- Fixed axle for a small plastic wheel under a toy, and the only thing that keeps the wheel on.
- Datum: outer face of an ABS lug, with the pin's axis square to it.
- Lug: 3.3 mm thick, with a hole of 1.48 mm. Behind it there is free space to 5 mm from the face.
- Wheel: acetal, bore 1.6 mm, hub 2.4 mm long and 3.6 mm across. It needs about 0.3 mm of side play.
- Goes in from outside in one push, after the wheel.
- Load: about 0.2 N from the wheel; more when the toy is dropped.
- Dry rooms, sweaty hands.
- 200,000 a year.

A shank with a head, wanted by the hundred thousand, is a cold-heading job: the wire is cut and upset with no swarf. Low-carbon heading steel is strong enough at this load, and nickel plating keeps it from rusting.

The shank is 1.5 mm, which leaves the wheel 0.1 mm of running play, and a knurl on it presses into the 1.48 mm hole. It is 6 mm long under the head: 2.7 mm for the wheel with its side play and 3.3 mm in the lug, its full thickness. A 0.15 mm chamfer at the tip starts it in the hole.

A plain shank would not hold safely. Its press would be only 0.02 mm, and a moulded hole easily scatters by 0.03 mm either way, so in some lugs the pin would be loose, and pin and wheel, both small enough to swallow, could drop out. So the shank has a straight knurl, 1.55 mm over the crests, from 3 mm under the head to the chamfer. It is rolled, which raises the crests out of the 1.5 mm shank, again with no swarf. That gives 0.07 mm of press, of which 0.04 mm is left in the widest hole; it still passes through the wheel's 1.6 mm bore, and the wheel runs on the plain part.

The head is 2.8 mm across, well over the wheel's 1.6 mm bore, so the wheel can't pass it, yet smaller than the hub's face. It is only 0.6 mm thick, with a bevelled edge, as it faces outward where fingers reach.

The part in CadQuery (millimetres):

```python
"""Idler pin. The origin lies on the axis, under the head, and the shank points to -Z; the lug's outer face is at z = -2.7."""

import cadquery as cq

SHAFT_D = 1.5
SHAFT_LEAD = 0.15
IDLER_PIN_L = 6
KNURL_D, KNURL_ROOT, KNURL_START, KNURL_GROOVES = 1.55, 1.4, 3, 20  # over the crests, over the roots, distance under the head, number
IDLER_PIN = ((0, -IDLER_PIN_L), (KNURL_D / 2 - SHAFT_LEAD, -IDLER_PIN_L), (KNURL_D / 2, SHAFT_LEAD - IDLER_PIN_L), (KNURL_D / 2, -KNURL_START), (SHAFT_D / 2, -KNURL_START), (SHAFT_D / 2, 0), (1.4, 0), (1.4, 0.4), (1.2, 0.6), (0, 0.6))


def turned(profile):
    """A body of revolution about Z, from (radius, z)."""
    return cq.Workplane("XZ").polyline(profile).close().revolve(360, (0, 0, 0), (0, 1, 0))


def knurl_grooves():
    """The grooves between the crests of the straight knurl, which grips the lug."""
    root = KNURL_ROOT / 2
    groove = (
        cq.Workplane("XY", origin=(0, 0, -IDLER_PIN_L))
        .polyline([(0, 0), (0.1, -0.1), (0.1, 0.1)])
        .close()
        .extrude(IDLER_PIN_L - KNURL_START)
        .val()
    )
    return (
        cq.Workplane("XY")
        .polarArray(root, 0.5 * 360 / KNURL_GROOVES, 360, KNURL_GROOVES)
        .eachpoint(lambda loc: groove.moved(loc))
    )


pin = turned(IDLER_PIN).cut(knurl_grooves())

result = pin
```
